Filtered air in a floor robot travels forward from the dust cartridge to the fan. This part is the lower shell of that duct; a flat lid is welded on at Z 63.4. X forward, Y left, Z up from the floor, in mm.
- Air enters through a wall opening Y −12 to 52, Z 56 to 62. The wall's face is near X −53.6; 3 mm foam seals against it.
- Air leaves downward into the fan's 24 inlet at (61, 40), top face Z 50, through 3 mm foam.
- Support posts end at Z 52, for 2.9 screws at (21, 6) and (21, 55).
- The main board, Z 55.5 to 57.1, fills the space ahead of X 81 and to the right of a line from (56, 12) to (81, 20).
- Flow 8 l/s; suction up to 4 kPa.
- 50,000 a year.

An open trough comes out of a simple two-part mould, while a closed duct would need a long core. So the shell is ABS with 1.6 mm walls, open on top, and the flat rims of its walls at Z 63.4 take the lid's weld.

The floor lies at Z 52, level with the posts. That leaves 2 mm over the fan for 3 mm of foam, and the rear end at X −51.5 squeezes the other foam by about 0.9 mm. The mouth is wider than the wall's opening. From there the plan narrows to pass between the two screws and ends in a 17 mm radius round the fan's inlet, clear of the board.

The tightest place is just before the fan's inlet: about 32 × 9.8 mm inside, so 8 l/s runs at 26 m/s there. Its dynamic pressure of about 400 Pa is a tenth of the suction. At 4 kPa a strip of floor across the 65 mm mouth sees about 5 MPa.

CAD program (build123d, mm):

```python
"""Duct."""

from math import acos, atan2, cos, degrees, dist, radians, sin
from build123d import *

THIN = 1.6  # cases and ribs
DRAFT = 0.6  # degrees
FILLET = 0.9  # default radius of inside corners; this part's are THIN / 2
LARGE, SMALL, TINY = 2.9, 2.2, 2  # thread-forming screws
CLEAR = {LARGE: 3.2, SMALL: 2.5, TINY: 2.1}
FAN = (61, 40)
DUCT_Z, DUCT_SCREWS = (52, 63.4), [(21, 6), (21, 55)]
OUTLET = (-12, 52, 56, 62)  # Y and Z of the filtered air's window
CARTRIDGE = [(-55.5, 84), (-87, 110), (-87, 122)]  # front corner, shoulder, side


def polar(r, angle, about=(0, 0)):
    return about[0] + r * cos(radians(angle)), about[1] + r * sin(radians(angle))


def heading(a, b):
    return degrees(atan2(b[1] - a[1], b[0] - a[0]))


def shape(*points):
    """An outline through corners (x, y) or (x, y, fillet); ("arc", x, y) lies on an arc between its neighbours."""
    edges, corners = [], [p for p in points if p[0] != "arc"]
    for k, p in enumerate(points):
        after = points[(k + 1) % len(points)]
        if p[0] == "arc":
            edges.append(Edge.make_three_point_arc(points[k - 1][:2], p[1:], after[:2]))
        elif after[0] != "arc":
            edges.append(Edge.make_line(p[:2], after[:2]))
    face = Face(Wire(edges))
    for x, y, *radius in corners:
        if radius and radius[0]:
            face = face.fillet_2d(radius[0], [face.vertices().sort_by_distance((x, y, 0))[0]])
    return face if face.normal_at().Z > 0 else -face


def discs(d, *centres):
    return [Face(Wire.make_circle(d / 2, Plane((x, y, 0)))) for x, y in centres or [(0, 0)]]


def hull(*circles):
    """A belt laid round circles (centre, radius), given counter-clockwise."""
    ways = [heading(a, b) - degrees(acos((ra - rb) / dist(a, b))) for (a, ra), (b, rb) in zip(circles, circles[1:] + circles[:1])]
    points = []
    for (centre, r), start, end in zip(circles, ways[-1:] + ways, ways):
        points += [polar(r, start, centre), ("arc", *polar(r, start + (end - start) % 360 / 2, centre)), polar(r, end, centre)]
    return shape(*points)


def faces(outlines):
    return [f for o in (outlines if isinstance(outlines, (list, tuple)) else [outlines]) for f in (faces(o) if isinstance(o, (list, tuple)) else o.faces())]


def prism(outlines, z0, z1, draft=DRAFT, on=Plane.XY):
    """Outlines extruded from level z0, where they are widest, to z1."""
    way, solids = Vector(0, 0, 1 if z1 > z0 else -1), []
    for face in faces(outlines):
        solid = Solid.extrude(Pos(0, 0, z0) * face, (0, 0, z1 - z0))
        if draft:
            solid = solid.draft([f for f in solid.faces() if abs(f.normal_at().Z) < 0.01], Plane((0, 0, z0), z_dir=way), draft)
        solids.append(solid.moved(Location(on)))
    return solids


def pad(outlines, z0, z1, draft=DRAFT, on=Plane.XY):
    add(prism(outlines, z0, z1, draft, on))


def pocket(outlines, z0, z1, draft=DRAFT, on=Plane.XY):
    add(prism(outlines, z0, z1, draft, on), mode=Mode.SUBTRACT)


def cut(*tools):
    add([s for t in tools for s in (t if isinstance(t, list) else [t])], mode=Mode.SUBTRACT)


def rounded(rooms, mouth, radius=FILLET):
    """Pockets with every corner rounded, but for those of their mouth at that level."""
    return [room.fillet(radius, [e for e in room.edges() if abs(e.center().Z - mouth) > 0.01]) for room in rooms]


DUCT_X = CARTRIDGE[0][0] + 4  # its mouth


def duct_plan(inset):
    y0, y1, r = OUTLET[0] - 2 + inset, OUTLET[1] + 2 - inset, 17 - inset
    back = DUCT_X - 3 * bool(inset)
    return shape((back, y0), (-25 - inset / 3, y0), (21 - inset / 3, 12 + inset), polar(r, -72, FAN), ("arc", *polar(r, 10, FAN)), polar(r, 100, FAN), (21, 50 - inset), (-25, y1), (back, y1))


z0, z1 = DUCT_Z
with BuildPart() as duct:
    pad(duct_plan(0), z0, z1)
    pad([hull(((x, y), 3.6), ((x, y + way * 7), 4)) for (x, y), way in zip(DUCT_SCREWS, (1, -1))], z0, z0 + THIN, 0)
    cut(rounded(prism(duct_plan(THIN), z1, z0 + THIN), z1, THIN / 2))
    pocket([discs(25, FAN), discs(CLEAR[LARGE], *DUCT_SCREWS)], z0, z0 + THIN, 0)

result = duct.part
```
